The cradle holds a compact camera and tilts it 90 degrees up and down, between a servo and a bearing. Measure from the tilt axis; y points right and x backwards.

- Camera: 24 deep, 57 high, 102 wide, its edges rounded to 3 mm, centred on the axis in depth and height, from y = -39 to 63. Its 1/4-20 thread is underneath at y = 12. It must not turn on that screw.
- A cable plugs into its right side.
- Servo horn: its face is at y = -43, with M2 threads 7 above and below the axis. They are screwed from the camera's side, before the camera is in. On the axis, the head of the horn's own screw, 3.8 across, stands 2 out of that face.
- Bearing axle: an M5 end whose shoulder bears on the cradle at y = 73.5.
- A fixed stop, 14 wide, sits 10.65 above the axis at the horn. The cradle has to meet it 5 degrees past its travel.
- Landing load from the camera: 25 N.
- Outdoor use; 60 a year.

A U of 1.5 mm sheet does the job: a floor under the camera and two legs up to the tilt axis. It is laser cut from 5052-H32 and bent, with inside radii of one thickness, so there is no tooling to pay for at 60 a year.

The legs are 20 mm wide and end in a 10 mm radius about the axis. The left one turns freely under the stop, and its straight edge meets it at 95 degrees.

The camera has 2.5 mm free on the left and 9 mm on the right, where the cable needs it. A lip, 30 mm wide and bent up behind the camera, keeps it from turning on its screw.

The lip also stiffens the floor round the 6.6 mm tripod hole, so the floor is weakest just right of the lip, where it is 20 mm wide. Taken as a simple beam with 25 N at the hole, it sees 11.8 N x 46 mm / 7.5 mm³ = 72 MPa there, well below the alloy's yield.

Two 3 mm holes in the right leg let a long driver reach the horn's screws.

The part in CadQuery (millimetres):

```python
"""Camera cradle. Built about the tilt axis. Bends have an inside radius of one thickness."""

import cadquery as cq

YOKE_W = 156
YOKE_T = 2
HORN_PCD = 14
HORN_TOP = 15
HOUSING_FLOOR = 18
TILT_SERVO_Y = -YOKE_W / 2 + YOKE_T + HOUSING_FLOOR
CAMERA = (24, 102, 57)
CAMERA_Y = 12
CRADLE_T, CRADLE_W, CRADLE_Y, LIP_W, LIP_H = 1.5, 20, (TILT_SERVO_Y + HORN_TOP, 73.5), 30, 9
AXLE_M = 5


def across(width):
    return -width / 2, width / 2


def rounded(plane, origin, width, height, radius, reach):
    """A block with rounded corners, reaching both ways from a plane."""
    profile = cq.Sketch().rect(width, height).vertices().fillet(radius)
    return cq.Workplane(plane, origin=origin).placeSketch(profile).extrude(reach, both=True)


t, floor, back = CRADLE_T, -CAMERA[2] / 2, CAMERA[0] / 2 + 0.1
left, right = CRADLE_Y

middle = (0, (left + right) / 2, 0)
cradle = rounded("YZ", middle, right - left, 2 * (t - floor), 2 * t, CRADLE_W).cut(
    rounded("YZ", middle, right - left - 2 * t, -2 * floor, t, CRADLE_W)
)
cradle = cradle.intersect(
    cq.Workplane("XZ")
    .center(0, floor)
    .slot2D(CRADLE_W - 2 * floor, CRADLE_W, 90)
    .extrude(YOKE_W, both=True)
)

# the lip keeps the camera from turning
lip = (
    rounded("XZ", (0, CAMERA_Y, 0), 2 * (back + t), 2 * (t - floor), 2 * t, LIP_W / 2)
    .cut(rounded("XZ", (0, CAMERA_Y, 0), 2 * back, -2 * floor, t, LIP_W / 2))
    .intersect(
        cq.Workplane("XY")
        .box(CRADLE_W, LIP_W, LIP_H, centered=(False, True, False))
        .translate((0, CAMERA_Y, floor - t))
    )
)
cradle = cradle.union(lip)

cradle = cradle.cut(
    cq.Workplane("XY", origin=(0, CAMERA_Y, floor - t)).circle(6.6 / 2).extrude(t)
)
horn = [(0, z) for z in across(HORN_PCD)]
cradle = cradle.cut(cq.Workplane("XZ").pushPoints(horn).circle(2.2 / 2).extrude(YOKE_W))
# a driver reaches the horn's screws through these
cradle = cradle.cut(cq.Workplane("XZ").pushPoints(horn).circle(3 / 2).extrude(-YOKE_W))
cradle = cradle.cut(cq.Workplane("XZ").circle((AXLE_M + 0.1) / 2).extrude(YOKE_W, both=True))

result = cradle
```
